We need a holder for the front bearing of a servo motor, between the bearing and an aluminium end shield that runs up to 60 K warm. The datum is the shield's inner wall.

The shield offers a 62 mm bore, 15 mm deep from that wall. Four M4 screws come through the wall on a 54 mm circle and reach 4.5 mm past it. The bearing is a 6205, 25 x 52 x 15 mm, with its front face 8.5 mm from the wall. Its outer ring's face is 3.5 mm wide, and nothing else on the bearing may be touched. A shaft circlip about 32 mm across turns in front of it. The winding starts 36 mm from the wall.

The bearing carries 783 N radially and pushes toward the wall with up to 220 N. It must have no end float and must not creep. The bearing goes in before the holder meets the shield. Make it for 5,000 motors a year.

An aluminium seat would open around the bearing when warm, so the holder is steel: a cup turned from S235 tube and blackened. It expands with the ring. The shield's bore still opens around the cup, but the four screws clamp it to the wall and it can't creep.

The cup is 61.98 mm outside. Its floor is 8.5 mm thick, which gives room for blind M4 threads, 5.6 mm deep. The hole through the floor is 46 mm, so the floor bears on the outer ring only and the shaft circlip turns freely.

The bearing's seat is 52.02 mm, a gap for retaining compound, which removes end float. Behind it a groove of 55 x 2.15 mm takes a standard 52 mm internal circlip, in case the bond lets go. The wall is 5 mm at the seat and 3.5 mm under the groove. At 31 mm long the cup leaves 5 mm to the winding.

The part in CadQuery (millimetres):

```python
"""Bearing retainer."""

import cadquery as cq

LEAD = 0.5  # lead-in chamfers
PITCH = {2: 0.4, 2.5: 0.45, 3: 0.5, 4: 0.7, 5: 0.8, 6: 1, 10: 1, 16: 1.5, 25: 1.5}
RECESS_Z = 7
FRONT_WALL = 4
RETAINER_PCD = 54
FRONT_BEARING, FRONT_BEARING_X = (25, 52, 15), 19.5  # 6205, locating; it sits in the retainer, behind the tips of the face screws
RETAINER_X, RETAINER_D, RETAINER_BORE, RETAINER_L, RETAINER_TAP = RECESS_Z + FRONT_WALL, 62, 46, 31, (6.7, 5.6)  # a steel cup
RETAINER_FIT, BOND_GAP = 0.02, 0.02  # the cup in the shield, g6, and the outer ring in the cup
BORE_GROOVE_W = 2.15
BORE_GROOVE_D = 55


def turned(*points):
    """Half section (radius, z), revolved about Z."""
    return cq.Workplane("XZ").polyline(points).close().revolve(360, (0, 0), (0, 1))


def band(bore, outside, z0, z1):
    return turned((bore / 2, z0), (outside / 2, z0), (outside / 2, z1), (bore / 2, z1))


def tapped(d, drilled, thread):
    """A blind tapped hole that goes up from z = 0, with the tap drill's point."""
    core = (d - PITCH[d]) / 2
    return turned((0, 0), (d / 2, 0), (d / 2, thread), (core, thread), (core, drilled), (0, drilled + 0.6 * core))


CUP_R, CUP_SEAT_R, CUP_FLOOR = (RETAINER_D - RETAINER_FIT) / 2, (FRONT_BEARING[1] + BOND_GAP) / 2, FRONT_BEARING_X - RETAINER_X
CUP_GROOVE_Z = CUP_FLOOR + FRONT_BEARING[2]

bore = RETAINER_BORE / 2
cup = turned((bore, 0), (CUP_R - LEAD, 0), (CUP_R, LEAD), (CUP_R, RETAINER_L - LEAD), (CUP_R - LEAD, RETAINER_L), (CUP_SEAT_R + LEAD, RETAINER_L),
             (CUP_SEAT_R, RETAINER_L - LEAD), (CUP_SEAT_R, CUP_FLOOR), (bore, CUP_FLOOR))
cup = cup.cut(band(RETAINER_BORE, BORE_GROOVE_D, CUP_GROOVE_Z, CUP_GROOVE_Z + BORE_GROOVE_W))

hole = tapped(4, *RETAINER_TAP).val()
holes = cq.Workplane("XY").polarArray(RETAINER_PCD / 2, 0, 360, 4).eachpoint(lambda loc: hole.moved(loc))

result = cup.cut(holes)
```
